- Job: tie the two flanks of a wooden toy together at each end of its battery box, and keep them parallel.
- Datum: the middle plane between the flanks, and the end face of the recess in which the box lies.
- Flanks: 3 mm thick, inner faces 18.8 mm apart. Each has a slot 2.9 mm high and 6.75 mm deep, open toward the box.
- Box: 33 mm wide, its end within 1 mm of the recess's end face once fitted. It goes in last.
- Turning legs pass 21.5 mm from the middle plane on both sides.
- Two 1.3 mm leads cross over the front one.
- Fitted by a child without tools; dry rooms.
- Two per toy, 3,000 a year.

The slots in the flanks call for a 3 mm sheet, so this is laser-cut MDF, 31 × 13.5 mm. Two slots, centred 10.9 mm either side of the middle, cross-lap with the flanks. Each is 6.75 mm deep, half the width, so that the strip's plain edge ends level with the recess.

That edge faces the box. Once the box is in, the strip can move only by the box's small end play, far less than the lap, so it needs no glue or screw.

The slots are 2.9 mm wide for a light friction fit, with 0.4 mm radii at the mouths to start them by hand. The length leaves 3.1 mm of wood outside each slot and stays 6 mm inside the turning legs. The two outer corners have a 2 mm radius.

The model, in CadQuery:

```python
"""Cross strip. The edge on X faces the battery box, which keeps the strip from leaving its slots."""

import cadquery as cq

SHEET = 3  # the pieces are cut free, without the bridges that keep them in the kit's sheet
GRIP = 0.1  # friction slots are this much tight; the sheet is measured for each batch
LEAD_IN = 0.4  # radius at a slot's mouth
GEARBOX_WIDTH = 18.8
PLATE_IN = GEARBOX_WIDTH / 2
STRIP_LENGTH, STRIP_WIDTH, STRIP_CORNER = 31, 13.5, 2
STRIP_LAP = STRIP_WIDTH / 2

x = PLATE_IN + SHEET / 2
slots = (
    cq.Workplane("XY")
    .pushPoints([(side * x, STRIP_LAP + STRIP_WIDTH / 2) for side in (1, -1)])
    .rect(SHEET - GRIP, STRIP_WIDTH)
    .extrude(SHEET)
)

strip = (
    cq.Workplane("XY")
    .box(STRIP_LENGTH, STRIP_WIDTH, SHEET, centered=(True, False, False))
    .edges("|Z and >Y")
    .fillet(STRIP_CORNER)
    .cut(slots)
    # the slots' mouths lie between the outermost edges, where the corners begin
    .edges("|Z and >Y")
    .edges("not(<X or >X)")
    .fillet(LEAD_IN)
)

result = strip
```
